Two of these blades make one drone propeller that turns clockwise seen from above. Each blade swings freely on its own pivot, so that it folds for carrying and gives way in a strike.

Datum: pivot axis; heights from the top of the motor bell.
- Pivot: 4.8 mm from the rotor's axis, on a sleeve that tapers from 4.2 to 4.14 mm across. The space between bell and clamp is 3.6 mm high.
- A 1.5 mm shaft stands on the rotor's axis, with the second blade's pivot opposite.
- The next rotor's axis is 180 mm away; the bell below is 18.3 mm across.
- Thrust: 0.2 N a blade in hover at 5,200 rpm, 0.45 N at most at 7,900 rpm.
- Hover power must be low, for flying time.
- Hits on furniture and grass are normal.
- 400,000 a year, all closely alike in mass.

Strikes decide the material: PA6 bends where a stiffer plastic would chip. Injection moulding repeats the twist and the mass from blade to blade.

A long blade moves more air slowly, which saves power. The tip lies 69 mm from the pivot, so the rotor is 148 mm across and clears its neighbour by 32 mm. The chord grows to about 16 mm near the root and falls to 6 mm at the tip. The blade angle falls from about 20° to 8°, because the tip moves faster.

Thickness runs from 2 mm at the root to 0.8 mm. At full thrust the root sees 0.45 N × 44 mm / 2.1 mm³, about 10 MPa. The blade weighs about 0.8 g, so spin pulls on the eye with some 20 N and holds the blade straight out.

The eye is 6.6 mm across and 3.4 mm high. It leaves 0.1 mm above and below, and a loose fit on the sleeve, so the blade swings freely.

The part in CadQuery (millimetres):

```python
"""Blade B."""

import cadquery as cq

LEAD_IN = 0.3


def between(rows, place):
    """The sizes at a place, on a smooth curve through the rows."""
    place = min(max(place, rows[0][0]), rows[-1][0])
    k = min(sum(row[0] <= place for row in rows), len(rows) - 1) - 1
    before, a, b, after = rows[max(k - 1, 0)], rows[k], rows[k + 1], rows[min(k + 2, len(rows) - 1)]
    step = b[0] - a[0]
    t = (place - a[0]) / step
    return [(1 + 2 * t) * (1 - t) ** 2 * a[i] + t * t * (3 - 2 * t) * b[i]
            + step * t * (1 - t) * ((1 - t) * (b[i] - before[i]) / (b[0] - before[0]) - t * (after[i] - a[i]) / (after[0] - a[0])) for i in range(1, len(a))]


def lead_in(mouth, d):
    """The chamfer at the mouth of a hole of d that runs down."""
    r = d / 2 - 0.05
    height = LEAD_IN + 0.1
    return cq.Solid.makeCone(r, r + height, height, pnt=cq.Vector(0, 0, mouth - LEAD_IN - 0.05))


def turned_part(points):
    """A body of revolution about z through (radius, height) points."""
    return cq.Workplane("XZ").polyline(points).close().revolve(360, (0, 0, 0), (0, 1, 0))


HUB_Z = 3.6
EYE_D = 6.6
SLEEVE_OUT = 4.2
BLADE = [(2.6, 1.5, 2.1, -1.5, 1.5, 2), (5, 2.6, 2.9, -3, 1.1, 1.7), (10, 5.2, 5.1, -6.6, 0.7, 1.3), (16, 6.8, 6.3, -8.8, 0.6, 1.2), (24, 6.6, 6.4, -8.8, 1.3, 1.1),
         (40, 5.3, 6.1, -6.9, 2.9, 1), (56, 4, 5.9, -4.8, 4.1, 0.9), (69, 2.9, 5.9, -3, 5.1, 0.8)]
BLADE_EDGE, BLADE_CAMBER, BLADE_SECTIONS = 0.5, 0.045, 18


def blade_sections():
    """Closed sections at steps along the blade that widen toward its tip."""
    for k in range(BLADE_SECTIONS):
        t = k / (BLADE_SECTIONS - 1)
        x = BLADE[0][0] + (BLADE[-1][0] - BLADE[0][0]) * t * (0.4 + 0.6 * t)
        lead, lead_z, trail, trail_z, thick = between(BLADE, x)
        crest = (lead + trail) / 2
        crest_z = (lead_z + trail_z) / 2 + BLADE_CAMBER * (lead - trail - 3)
        edge, belly = max(BLADE_EDGE, thick - 0.9) / 2, thick / 2
        yield (
            cq.Workplane("YZ", origin=(x, 0, 0))
            .moveTo(lead, lead_z + edge)
            .threePointArc((crest, crest_z + belly), (trail, trail_z + edge))
            .lineTo(trail, trail_z - edge)
            .spline([(crest, crest_z - belly), (lead, lead_z - edge)], includeCurrent=True)
            .close()
            .val()
        )


def make_blade_a():
    eye = turned_part([(SLEEVE_OUT / 2 + 0.1, 0.1), (EYE_D / 2 - 0.03, 0.1), (EYE_D / 2, HUB_Z / 2), (EYE_D / 2 - 0.03, HUB_Z - 0.1), (SLEEVE_OUT / 2 + 0.1, HUB_Z - 0.1), (SLEEVE_OUT / 2 + 0.07, HUB_Z / 2)])
    return (
        cq.Workplane(obj=cq.Solid.makeLoft(list(blade_sections())))
        .union(eye)
        .cut(cq.Workplane(obj=lead_in(HUB_Z - 0.1, SLEEVE_OUT + 0.2)))
    )


result = make_blade_a().mirror("XZ")
```
